People's hands can reach the place where a small gear drives the turntable on top of a pallet robot. Close it off. Measure from the turntable's axis toward the tail, and heights from the top of the lift frame.

- Ring gear: tips at a radius of 255. Pinion: centre at 283.5, tips at a radius of 34.5.
- The turning plate's underside is at +33.
- The lift frame is a disc of radius 278. It has a tongue 84 wide and 20 thick that ends at 322, with corners rounded to 20 and with two M4 threads in its end face, at ±10 across and -6.
- A guard band of 1.5 mm sheet runs round the disc's rim and reaches down to -57. It is open at the tail, where its ends lie 48 to each side of the middle, and the guard has to close this gap too.
- All this rises 60 mm through an opening in the robot's deck, 108 wide and ending at 331. The deck's top is at +11 when the lift is down and at -49 when it is up, and no gap may open under the tongue's end.
- Fixed parts start at -62.
- No slot near the teeth over 4 mm.
- It must withstand a hand's push. 1,000 a year.

A U of sheet round the pinion does it: one laser-cut strip of 1.5 mm mild steel with two bends, screwed to the tongue's end with two M4.

Inside it is 86 wide, so it slips over the 84 mm tongue, and its back lies on the end face at 322, 4 mm from the pinion's tips. The arms run forward to 253.5, where their ends are 2 mm from the ring's teeth. The upper edge is 3 mm below the turning plate. These slots of 2 and 3 mm are too narrow for a fingertip. At the tongue's rounded corners, holes 7.5 mm across stay open downward, but they lead only into the robot.

The back reaches down to -57. With the lift up, the deck's top is at -49, so 8 mm of overlap remain, and with the lift down 5 mm are left over the fixed parts. Forward of 283 the arms are cut away from +3 down to -22, because the lift frame itself is in the way there. Below -22 they pass 2 mm under the lift frame and run forward to 274, beside the ends of the guard band. Arms that stop at 283 all the way down leave an upright slot of 8.7 mm on each side: with the lift up, a finger fits through it under the lift frame, and is caught when the lift comes down. Arms that reach 274 leave 3.8 mm.

Outside, the guard is 89 wide and ends at 323.5, which clears the deck's opening by more than 7 mm.

CAD program (FreeCAD, mm):

```python
"""Pinion guard. A U round the pinion that keeps fingers out of the mesh, and closes the gap in the guard band.
y runs from the turntable's axis toward the tail. z counts from the floor, with the lift down: the lift frame's top is at 212."""

import FreeCAD as App
import Part
from FreeCAD import Vector

sides = (1, -1)  # left, right
faced = 1  # depth of the seat that is milled flat in the turning plate's underside, for the ring
carriage_z = 192
carriage_t = 20
carriage_top = carriage_z + carriage_t
carriage_lobe = (84, 322)
ring_seat_h = 2
ring_z = carriage_top - ring_seat_h
nip_screw_z = carriage_top - 6
guard_t = 1.5
guard_h = 57
nip_w, nip_y, nip_step_y, nip_gap, nip_screw_x = 86, 253.5, 283, 3, 10  # pinion and guard stand out at the tail
nip_low_y, nip_under = 274, 2  # under the lift frame, with this clearance, the arms run on to the guard band's ends
ring_h = 36
plate_z = ring_z + ring_h - faced
metric = {3: (0.5, 3.4, 5.5, 6.7, 2.5), 4: (0.7, 4.5, 7, 9, 3), 5: (0.8, 5.5, 8.5, 11.2, 4), 6: (1, 6.6, 10, 13.4, 5), 8: (1.25, 9, 13, 17.9, 6), 10: (1.5, 11, 16, 22.4, 8),
          12: (1.75, 13.5, 18, 26.9, 10)}


def facing(origin, way):
    """A place whose z axis points along way."""
    return App.Placement(Vector(*origin), App.Rotation(Vector(0, 0, 1), Vector(*way)))


def bores(places, d, depth):
    """Holes of the given depth that run against each place's z axis; here they go through the sheet."""
    return [Part.makeCylinder(d / 2, depth, Vector(0, 0, -depth)).transformed(place.toMatrix()) for place in places]


def rounded_block(w, y, r):
    """A block from nip_y to y, over the guard's height, with its two upright edges at y rounded."""
    block = Part.makeBox(w, y - nip_y, plate_z - nip_gap - low, Vector(-w / 2, nip_y, low))
    edges = [e for e in block.Edges if e.BoundBox.ZLength > 1 and abs(e.CenterOfMass.y - y) < 0.01]
    return block.makeFillet(r, edges)


t, back, low = guard_t, carriage_lobe[1], carriage_top - guard_h

nip_places = [facing((s * nip_screw_x, back + t, nip_screw_z), (0, 1, 0)) for s in sides]

p = rounded_block(nip_w + 2 * t, back + t, 3 * t).cut(rounded_block(nip_w, back, 2 * t))

step_h = nip_gap + carriage_t + nip_under
p = p.cut(Part.makeBox(2 * nip_w, back, step_h, Vector(-nip_w, nip_step_y - back, carriage_top + nip_gap - step_h)))
p = p.cut(Part.makeBox(2 * nip_w, back, guard_h, Vector(-nip_w, nip_low_y - back, carriage_z - nip_under - guard_h)))
p = p.cut(bores(nip_places, metric[4][1], t))

result = p
Part.show(result)
```
